- Joins a gear motor's bracket to the pulley housing of a belt slide and keeps the two shafts in line within 0.2 mm. Datum: shaft axis and belt's middle.
- Housing side: a flat face 18 mm out, with a round nose 15.96 mm across and 1.8 mm high on the axis. M3 screws at ±13.5 mm along the beam and ±12.5 mm across it.
- Motor side: the bracket has two walls at right angles, their inner faces 20 mm from the axis, one toward the beam and one toward its back. Each has two M3 screws 11 mm either side of the axis, 39 mm out.
- Between them turns a coupling 30 mm across, from 20.5 to 55.5 mm out. Its set screws and its flexible middle must stay in reach and in sight.
- Torque 0.69 N m, motor 165 g. Splashes. 900 a year.

A flat plate with two folded tabs reaches both neighbours in one piece. The tabs' outer faces stand 20 mm from the axis, where the bracket's walls slide over them. Their inner faces clear the coupling by 3 mm. The other two sides stay open for the key to the set screws, and a 5 mm hole in each tab shows the coupling's middle.

Folding can shift a tab by more than the 0.2 mm allowed. The 16 mm eye is therefore reamed after bending, in a jig that locates on the tabs, and fits the nose with 0.04 mm of play. The four 3.4 mm screw holes only clamp. They leave an M3 screw just 0.2 mm to each side, so they are drilled in the same jig after bending, and so are the nuts' holes in the tabs.

The sheet is 2 mm DC01: cheap, easy to fold, and thick enough for self-clinching M3 nuts in the 4.2 mm holes. At 20 mm from the axis, 0.69 N m is only 35 N. Powder coating keeps off rust, with the fits masked. These stay bare steel, and are greased at assembly against the splashes.

The model, in FreeCAD:

```python
"""Motor mount. z is the shaft, from the belt's middle; the beam lies at +x and its back at +y. The eye is reamed to size from the folded tabs."""

import math

import FreeCAD as App
import Part
from FreeCAD import Vector

CLEAR = {3: 3.4, 4: 4.5}
CLINCH_HOLE = 4.2
SEAT_W = 26
SIDE_SCREWS = [(x, z) for x in (-13.5, 13.5) for z in (-12.5, 12.5)]
PLATE_T = 5
SEAT_SIDE = SEAT_W / 2 + PLATE_T
MOUNT_T, MOUNT_R, MOUNT_HALF, MOUNT_EYE, TAB_W, TAB_END = 2, 1.5, 20, 16, 32, 44
TAB_SCREW, TAB_SCREW_AT, SIGHT_D = 11, 39, 5
X, Y = Vector(1, 0, 0), Vector(0, 1, 0)


def wall_holes(out):
    """On the two walls of mount and bracket, at out from the shaft: the screws' places, and the sight holes'."""
    walls = (lambda s, z: (Vector(out, s, z), X), lambda s, z: (Vector(s, out, z), Y))
    return [wall(s * TAB_SCREW, TAB_SCREW_AT) for wall in walls for s in (-1, 1)], [wall(0, TAB_SCREW_AT - 1) for wall in walls]


def bent_tab(thick, radius):
    """The sheet that is folded up from the seat into the wall at +x, with one inside radius."""
    outer = radius + thick
    cx, cz = MOUNT_HALF - outer, SEAT_SIDE + outer

    def at(x, z):
        return Vector(x, -TAB_W / 2, z)

    def middle(r):
        return at(cx + r * math.sqrt(0.5), cz - r * math.sqrt(0.5))

    section = Part.Wire([
        Part.LineSegment(at(0, SEAT_SIDE), at(cx, SEAT_SIDE)).toShape(),
        Part.Arc(at(cx, SEAT_SIDE), middle(outer), at(MOUNT_HALF, cz)).toShape(),
        Part.LineSegment(at(MOUNT_HALF, cz), at(MOUNT_HALF, TAB_END)).toShape(),
        Part.LineSegment(at(MOUNT_HALF, TAB_END), at(MOUNT_HALF - thick, TAB_END)).toShape(),
        Part.LineSegment(at(MOUNT_HALF - thick, TAB_END), at(MOUNT_HALF - thick, cz)).toShape(),
        Part.Arc(at(MOUNT_HALF - thick, cz), middle(radius), at(cx, SEAT_SIDE + thick)).toShape(),
        Part.LineSegment(at(cx, SEAT_SIDE + thick), at(0, SEAT_SIDE + thick)).toShape(),
        Part.LineSegment(at(0, SEAT_SIDE + thick), at(0, SEAT_SIDE)).toShape(),
    ])
    return Part.Face(section).extrude(Vector(0, TAB_W, 0))


t = MOUNT_T
tab = bent_tab(t, MOUNT_R)
screws, sights = wall_holes(MOUNT_HALF)

side = TAB_W / 2 + MOUNT_HALF
mount = Part.makeBox(side, side, t, Vector(-MOUNT_HALF, -MOUNT_HALF, SEAT_SIDE))
mount = mount.multiFuse([tab, tab.mirror(Vector(0, 0, 0), X - Y)]).removeSplitter()

holes = [Part.makeCylinder(MOUNT_EYE / 2, t + 2, Vector(0, 0, SEAT_SIDE - 1))]
holes += [Part.makeCylinder(CLEAR[3] / 2, t + 2, Vector(x, y, SEAT_SIDE - 1)) for x, y in SIDE_SCREWS]
for places, diameter in ((screws, CLINCH_HOLE), (sights, SIGHT_D)):
    for point, out in places:
        holes.append(Part.makeCylinder(diameter / 2, t + 2, point + out, out * -1))
for hole in holes:
    mount = mount.cut(hole)

result = mount.removeSplitter()
Part.show(result)
```
